Two joints of a robot arm each have a servo motor on the joint's axis, behind a round housing. This part joins motor to housing. Datum: the housing's rear face and its axis, z toward the motor.

Housing: bore 328 H7, 14 deep, with a lead-in; eight M8 threads on a 344 circle, the first at 22.5°. Stay within 380 across.

Motor: its face lies at z = 70. Flange 180 square, pilot 114.3 × 4, four 13.5 holes on a 200 circle at 45°. It weighs 33 kg and reacts 70 N m at peak. Its shaft goes straight into a gear that runs in the housing's own bearing, so the pilot must be true to the 328 bore within 0.05.

A cable clamp with a base of 58 × 30 also stands at z = 70, on two M6 screws at x = −129 and −171, y = 0.

Dust and oil mist must stay out. 400 a year.

The hard demand is the trueness of two round seats; the loads are small for this diameter. A stepped hollow body at 400 a year suits sand casting in A356, which also keeps the moving joint light.

A flange 372 mm across and 16 thick takes the eight M8 screws. From it rises a drum 270 mm across with 14 mm walls, which leaves the screw heads open to a key. Its roof is 22 mm thick, so the motor's M12 screws get 20 mm of thread.

The spigot is 327.97 mm across, to js7, and 12 high. The motor's pilot hole is bored from the spigot's side, in the same set-up, so that the two run true within 0.04 mm. Turning the piece over between them would add the error of a second clamping.

The spigot's play in the 328 H7 bore, 0.002 to 0.115 mm, comes on top of that. Left where it falls, the pilot can run out by 0.155 mm to the bore, which misses the 0.05 allowed by 0.105. So the adapter is centred at assembly, before the motor goes on: push it to both ends of its play, in x and in y, against a dial gauge that stands on the housing, reads 0.001 mm and touches the pilot hole. Tighten the M8 screws with it within 0.003 mm of the middle both ways, and read the gauge again. That is 0.0042 off at most, which adds 0.0085 to the 0.04 and makes 0.049, just inside the 0.05. An adapter that has been taken off is centred anew.

An O-ring groove round the spigot and another under the motor keep mist out of the two joints. The motor's four M12 threads go through the roof outside the second ring, so their screws must be put in with thread sealant, or mist creeps in along them. A rib 36 mm wide carries the cable clamp out almost to the flange's edge.

CAD program (OpenSCAD, mm):

```openscad
/* Motor adapter. Carries the motor. The motor's pilot is bored through from the
   spigot's side, so that the two run true to each other. The spigot has play in
   the housing, so the adapter is centred by a dial gauge in the pilot as it is
   screwed on. */

$fn = 180;
eps = 0.01;
SMALL = 48;     // facets of screw holes
ROUND = 32;     // facets of fillets

DRAFT = 1.2;
BLEND = 5;
STOCK = 3;
EDGE = 0.5;
PLAY = 0.03;
PITCH = [[6, 1], [8, 1.25], [12, 1.75]];
CLEARANCE = [[6, 6.6], [8, 9], [12, 13.5]];
COUNTERBORE = [[6, 11], [8, 15], [12, 20]];
GROOVE_WIDTH = 4;
GROOVE_DEPTH = 2.4;

// A cap screw: d, length, and the thickness that it passes before its thread begins.
REDUCER_PILOT = 328;
MOTOR_PILOT = 114.3;
MOTOR_CIRCLE = 200;
MOTOR_SCREW = [12, 40, 20];
MOTOR_SEAL = 126;

CLAMP_PITCH = 42;
CLAMP_HIGH = 56;
CLAMP_SCREW = [6, 70, CLAMP_HIGH];
TRUNK_CLAMP_RADIUS = 150;

ADAPTER_D = 372;
ADAPTER_HIGH = 70;
ADAPTER_TOP = 22;
ADAPTER_PILOT = 12;
ADAPTER_SEAL_Z = -6;
ADAPTER_FLANGE = 16;
ADAPTER_DRUM_D = 270;
ADAPTER_WALL = 14;
ADAPTER_RIB = 36;
RIB_CORNER = 8;
RIB_BLEND = 10;
ADAPTER_SCREW = [8, 30, ADAPTER_FLANGE - 2];
ADAPTER_CIRCLE = 344;
ADAPTER_CORE = REDUCER_PILOT - 16;

SEAL_BORE = round(REDUCER_PILOT - 2 * GROOVE_DEPTH);


function narrowed(rise) = rise * tan(DRAFT);

function arc(centre, r, from, to, steps = ROUND / 4) =
    [for (i = [0:steps]) let (a = from + (to - from) * i / steps) centre + r * [cos(a), sin(a)]];

// The drum and its rib, seen from above and grown by out.
function plan(out) =
    let (
        drum = ADAPTER_DRUM_D / 2,
        y = ADAPTER_RIB / 2 + RIB_BLEND,
        x = -sqrt(pow(drum + RIB_BLEND, 2) - y * y),
        meet = 180 - asin(y / (drum + RIB_BLEND)),
        corner_x = 6 - ADAPTER_D / 2 + RIB_CORNER,
        corner_y = ADAPTER_RIB / 2 - RIB_CORNER
    )
    concat(
        [for (i = [1:$fn - 1]) let (a = meet * (2 * i / $fn - 1)) (drum + out) * [cos(a), sin(a)]],
        arc([x, y], RIB_BLEND - out, meet - 180, -90),
        arc([corner_x, corner_y], RIB_CORNER + out, 90, 180),
        arc([corner_x, -corner_y], RIB_CORNER + out, 180, 270),
        arc([x, -y], RIB_BLEND - out, 90, 180 - meet)
    );

// The drum under the motor, and a rib that carries the harness clamp.
module drum() {
    start = ADAPTER_FLANGE - 1;
    r = BLEND - 1;
    middle = [r / cos(DRAFT) - narrowed(r + 1), ADAPTER_FLANGE + r];

    // [growth, z] from the foot, up its fillet and the drafted side
    side = concat(
        [[middle[0], start]],
        arc(middle, r, 270, 180 + DRAFT),
        [[-narrowed(ADAPTER_HIGH - start), ADAPTER_HIGH]]
    );
    n = len(plan(0));
    top = len(side) - 1;

    polyhedron(
        points = [for (s = side) for (p = plan(s[0])) [p[0], p[1], s[1]]],
        faces = concat(
            [[for (i = [0:n - 1]) i]],
            [[for (i = [n - 1:-1:0]) top * n + i]],
            [for (k = [0:top - 1]) for (i = [0:n - 1]) let (j = (i + 1) % n)
                [k * n + i, (k + 1) * n + i, (k + 1) * n + j, k * n + j]]
        ),
        convexity = 6
    );
}

module flange() {
    below = ADAPTER_PILOT + STOCK;
    cylinder(h = ADAPTER_FLANGE,
             r1 = ADAPTER_D / 2 - narrowed(below),
             r2 = ADAPTER_D / 2 - narrowed(below + ADAPTER_FLANGE));
}

// A pilot that stands under the flange.
module spigot(d, high) {
    radius = (d - PLAY) / 2;
    rotate_extrude()
        polygon([[0, -high], [radius - EDGE, -high], [radius, EDGE - high], [radius, 1], [0, 1]]);
}

module adapter_room() {
    spigot_bore = ADAPTER_CORE / 2;
    drum = ADAPTER_DRUM_D / 2 - ADAPTER_WALL;
    roof = ADAPTER_HIGH - ADAPTER_TOP;
    low = -2 * (ADAPTER_PILOT + STOCK);

    rotate_extrude()
        intersection() {
            offset(r = BLEND, $fn = ROUND) offset(delta = -BLEND)
            offset(r = -BLEND, $fn = ROUND) offset(delta = BLEND)
                polygon([
                    [-20, low], [spigot_bore + 1, low], [spigot_bore - 1, 0],
                    [drum, 0], [drum - 2, roof], [-20, roof]
                ]);
            translate([0, low - 1]) square([ADAPTER_D, roof - low + 2]);
        }
}

module ring(inside, outside, start, end) {
    rotate_extrude()
        translate([inside / 2, start])
            square([(outside - inside) / 2, end - start]);
}

// A round seat that is bored through, with a lead-in at each end.
module bored(d, start, end) {
    r = d / 2;
    rotate_extrude()
        polygon([
            [0, start - 1], [r + EDGE, start - 1], [r + EDGE, start], [r, start + EDGE],
            [r, end - EDGE], [r + EDGE, end], [r + EDGE, end + 1], [0, end + 1]
        ]);
}

function point_of(d) = 0.3 * d;

// A seat for the head of a screw, that far below the face, with its clearance hole.
module counterbored(screw, depth) {
    cylinder(d = lookup(screw[0], COUNTERBORE), h = depth + 1, $fn = SMALL);
    translate([0, 0, -screw[2] - 1])
        cylinder(d = lookup(screw[0], CLEARANCE), h = screw[2] + 1 + eps, $fn = SMALL);
}

// Thread for a screw: blind, or on a hole that goes through a wall of that thickness.
module tapped(screw, through = 0) {
    d = screw[0];
    pitch = lookup(d, PITCH);
    core = round(10 * (d - pitch + 0.01)) / 10;
    full = screw[1] - screw[2] + 2 * pitch;
    thread = through > 0 && full > through - 4 * pitch ? through + 2 * pitch : full;
    depth = max(thread + 2 * pitch, through + 1);

    rotate_extrude($fn = SMALL)
        polygon([
            [0, 1], [0, -depth - point_of(core)], [core / 2, -depth],
            [core / 2, -thread], [d / 2, -thread], [d / 2, 1]
        ]);
}


difference() {
    union() {
        flange();
        drum();
        spigot(REDUCER_PILOT, ADAPTER_PILOT);
    }

    adapter_room();

    // O-ring groove round the spigot
    ring(SEAL_BORE, REDUCER_PILOT + 2,
         ADAPTER_SEAL_Z - GROOVE_WIDTH / 2, ADAPTER_SEAL_Z + GROOVE_WIDTH / 2);

    bored(MOTOR_PILOT, ADAPTER_HIGH - ADAPTER_TOP, ADAPTER_HIGH);

    // O-ring groove under the motor
    ring(MOTOR_SEAL, MOTOR_SEAL + 2 * GROOVE_WIDTH,
         ADAPTER_HIGH - GROOVE_DEPTH, ADAPTER_HIGH + 1);

    for (angle = [45:90:315])
        rotate([0, 0, angle])
            translate([MOTOR_CIRCLE / 2, 0, ADAPTER_HIGH])
                tapped(MOTOR_SCREW, ADAPTER_TOP);

    for (angle = [22.5:45:337.5])
        rotate([0, 0, angle])
            translate([ADAPTER_CIRCLE / 2, 0, ADAPTER_SCREW[2]])
                counterbored(ADAPTER_SCREW, ADAPTER_FLANGE - ADAPTER_SCREW[2]);

    for (way = [-1, 1])
        translate([way * CLAMP_PITCH / 2 - TRUNK_CLAMP_RADIUS, 0, ADAPTER_HIGH])
            tapped(CLAMP_SCREW);
}
```
